This cover closes the motor end of a fan-cooled vacuum pump. Dimensions start at the housing's rear face, on the shaft axis.

- Fasten to three M5 threads on radius 68.5 mm, 120° apart, one at the bottom.
- Hold the stator axially. Its rear face lies 19 mm inside a 125 mm bore. An O-ring of 3 mm cord, 121 mm mean diameter, lies on it and should be squeezed to 2.4 mm. The windings reach 111 mm diameter and 12 mm behind the stator.
- Clear a turning nut, 30 mm across flats, that ends 11 mm behind the face, and a shaft end at 13.5 mm.
- Give access to a 4 mm hex socket in the shaft end, closed by a plug for a 20 mm hole.
- Let out cooling air that flows outside the 149 mm motor barrel between fins at 17.5 mm pitch.
- Follow the housing's rear outline: fins out to radius 104 mm under a deck 75.7 mm above the axis, a lug of radius 19 mm centred 76 mm above the axis, and on each side an ear of radius 11.5 mm, centred 89 mm out and 52.5 mm below the axis. The ears' web all but closes the channel between the two lowest fins.
- Stay within 30 mm depth.
- Ambient 5–40 °C; 4,000 a year.

The cover has to close the motor and still let the air outside it escape. A pressure die casting in A380 gives both, with a dome about 3 mm thick and open windows around it. Seven ribs follow the fins' 17.5 mm pitch. Those that cross the windows lie in line with the fins and leave the channels open.

A ring on the inside reaches 16.6 mm into the housing. It stops 2.4 mm from the stator and squeezes the 3 mm O-ring by a fifth, which takes up length tolerances without a hard contact. The ring is 3 mm wide at its tip and stands more than 3 mm outside the windings.

The screw heads sit in wells, 6 mm from the joint. The middle rises to 23 mm; inside it clears the shaft end by 3.5 mm. The 20.2 mm plug hole there is drilled after casting. Everything else is formed by the die.

CAD program (build123d, mm):

```python
"""End cover. x runs along the shaft into the housing, z up; the housing's rear face is at x = REAR, not at 0."""

from functools import cache
from math import cos, radians, sin, sqrt, tan
from build123d import *

REAR = -279
BARREL_R = 74.5
DRAFT = 1.5
FIN_PITCH = 17.5
DECK = 75.7
LUG_R = 19
LUG_Z = 76
EAR_R = 11.5
EAR = (89, -52.5)
CORD = 3
STACK = -260
CUSHION_R, CUSHION_H = 60.5, 2.4  # mean radius and squeezed height of the O-ring through which the cover holds the stator
COVER_RIM, COVER_DOME, COVER_END, COVER_R, PLUG_D = -288, -295, -302, 105, 20


def polar(r, angle, centre=(0, 0)):
    return centre[0] + r * cos(radians(angle)), centre[1] + r * sin(radians(angle))


def bolt_circle(r, count, start=0):
    return [polar(r, start + 360 * k / count) for k in range(count)]


def slope(length, angle=DRAFT):
    return length * tan(radians(angle))


def across(x):
    """The plane square to the shaft at station x; on it, a point is (y, z)."""
    return Plane.YZ.offset(x)


COVER_SCREWS = bolt_circle(68.5, 3, 30)
PITCHES = {3: 0.5, 4: 0.7, 5: 0.8, 6: 1, 8: 1.25}


def turned(profile, axis=Axis.Z):
    """A solid of revolution: (r, z) points about Z, or (r, x) points about X."""
    with BuildPart() as part:
        with BuildSketch(Plane.XZ if axis == Axis.Z else Plane.YX):
            with BuildLine():
                Polyline(profile, close=True)
            make_face()
        revolve(axis=axis)
    return part.part


def peg(plane, at, r, length, angle=DRAFT):
    """A drafted boss or core pin that narrows from the plane along its normal."""
    return plane.location * Pos(*at) * turned([(0, 0), (r, 0), (r - slope(abs(length), angle), length), (0, length)])


def hole(at, along, d, depth, tap=0, ream=False, sink=0):
    """A drilled hole; tap is the depth of its thread, sink the diameter of its countersink."""
    return {"at": tuple(at), "along": tuple(along), "d": d, "depth": depth, "tap": tap, "ream": ream, "sink": sink}


def drilled(holes):
    """What the drills, taps and reamers take out."""
    cuts = []
    for h in holes:
        r, core = h["d"] / 2, (h["d"] - PITCHES[h["d"]] if h["tap"] else h["d"]) / 2
        thread = [(r, h["tap"]), (core, h["tap"])] if h["tap"] else []
        mouth = [(h["sink"] / 2 + 0.5, -0.5), (r, h["sink"] / 2 - r)] if h["sink"] else [(r, -0.5)]
        cuts.append(Plane(h["at"], z_dir=h["along"]).location * turned([(0, -0.5), *mouth, *thread, (core, h["depth"]), (0, h["depth"] + 0.6 * core)]))
    return cuts


@cache
def cover_shapes():
    """The cover's outside, the room cored from the motor side, and the pins that core it from the back."""
    back = Plane((REAR, 0, 0), (0, 1, 0), (-1, 0, 0))
    rim, dome, end = REAR - COVER_RIM, REAR - COVER_DOME, REAR - COVER_END

    def stator_ring(root):
        tip = REAR - STACK + CUSHION_H
        return back.location * turned([(CUSHION_R + side * (CORD / 2 + slope(z - tip, 1)), z) for side, z in ((-1, tip), (1, tip), (1, root), (-1, root))])

    with BuildSketch() as outline:
        Circle(COVER_R)
        Polygon((0, DECK), (-110, 71.5), (-110, -63.5), (0, -67), (110, -63.5), (110, 71.5), align=None, mode=Mode.INTERSECT)
        Circle(BARREL_R + 0.5)
        with Locations((0, LUG_Z)):
            Circle(LUG_R)
        with Locations(EAR, (-EAR[0], EAR[1])):
            Circle(EAR_R - 0.2)
    with BuildSketch() as windows:
        Circle(COVER_R - 6)
        Circle(BARREL_R + 2, mode=Mode.SUBTRACT)
        with Locations((0, 16)):
            Rectangle(220, 102, mode=Mode.INTERSECT)
    with BuildPart() as outside:
        extrude(across(REAR) * outline.face(), rim, dir=(-1, 0, 0), taper=3)
        for window in windows.faces():
            extrude(across(COVER_RIM - 1) * window, rim + 2, dir=(1, 0, 0), taper=3, mode=Mode.SUBTRACT)
        add(back.location * turned([(0, 1), (BARREL_R - 1.5, 1), (BARREL_R - 2.5, dome - 3), (BARREL_R - 6, dome), (0, dome)]))
        for level in range(-3, 4):
            z = level * FIN_PITCH
            reach = sqrt((COVER_R - 3) ** 2 - z * z)
            with BuildPart() as rib:
                with BuildSketch(Plane.XY.offset(z)):
                    Polygon((REAR, reach), (COVER_RIM - 2, reach - 1), (COVER_END + 1.5, reach - 26), (COVER_END + 1.5, 26 - reach), (COVER_RIM - 2, 1 - reach), (REAR, -reach), align=None)
                extrude(amount=3, both=True)
                with BuildSketch(Plane.XZ):
                    Polygon((REAR, z - 2.6), (REAR, z + 2.6), (COVER_END, z + 1.4), (COVER_END, z - 1.4), align=None)
                extrude(amount=110, both=True, mode=Mode.INTERSECT)
        add([stator_ring(2), peg(back.offset(1), (0, 0), 27, end - 1, 3), *[peg(back, (y, -z), 11.5, end - 1, 2) for y, z in COVER_SCREWS]])
        with BuildSketch(back.offset(dome - 1)):
            with Locations((0, -3 * FIN_PITCH)):
                SlotOverall(64, 29)  # pad for the rating label
        extrude(amount=end - dome, taper=4)
    with BuildPart() as room:
        add(back.location * turned([(0, -1), (BARREL_R - 5, -1), (BARREL_R - 6, dome - 5), (BARREL_R - 8, dome - 3), (23.5, dome - 3), (23, end - 6), (0, end - 6)]))
        with BuildSketch(back.offset(dome - 4)):
            with Locations((0, -3 * FIN_PITCH)):
                SlotOverall(57, 22)
            Circle(CUSHION_R, mode=Mode.INTERSECT)
        extrude(amount=end - dome, taper=4)
        add([stator_ring(end), *[peg(back.offset(end - 1), (y, -z), 10.5, -end, 3) for y, z in COVER_SCREWS]], mode=Mode.SUBTRACT)
        add([peg(back.offset(-1), p, r, rim - 2, 4) for p, r in (((0, -LUG_Z - 8), 7.5), ((EAR[0] - 1, -EAR[1]), 8), ((1 - EAR[0], -EAR[1]), 8), ((68, -EAR[1]), 8), ((-68, -EAR[1]), 8))])
    pins = [back.location * Pos(y, -z) * turned([(0, 0), (2.75, 0), (3, 6), (6.2, 6), (7.2, end), (0, end)]) for y, z in COVER_SCREWS]
    return outside.part, room.part, [*pins, back.location * turned([(0, end - 3), (13.5, end - 3), (14, end), (0, end)])]


PLUG_HOLE = hole((COVER_END + 1, 0, 0), (1, 0, 0), PLUG_D + 0.2, 7)

outside, room, pins = cover_shapes()
with BuildPart() as cover:
    add(outside)
    add([room, *pins, *drilled([PLUG_HOLE])], mode=Mode.SUBTRACT)

result = cover.part
```
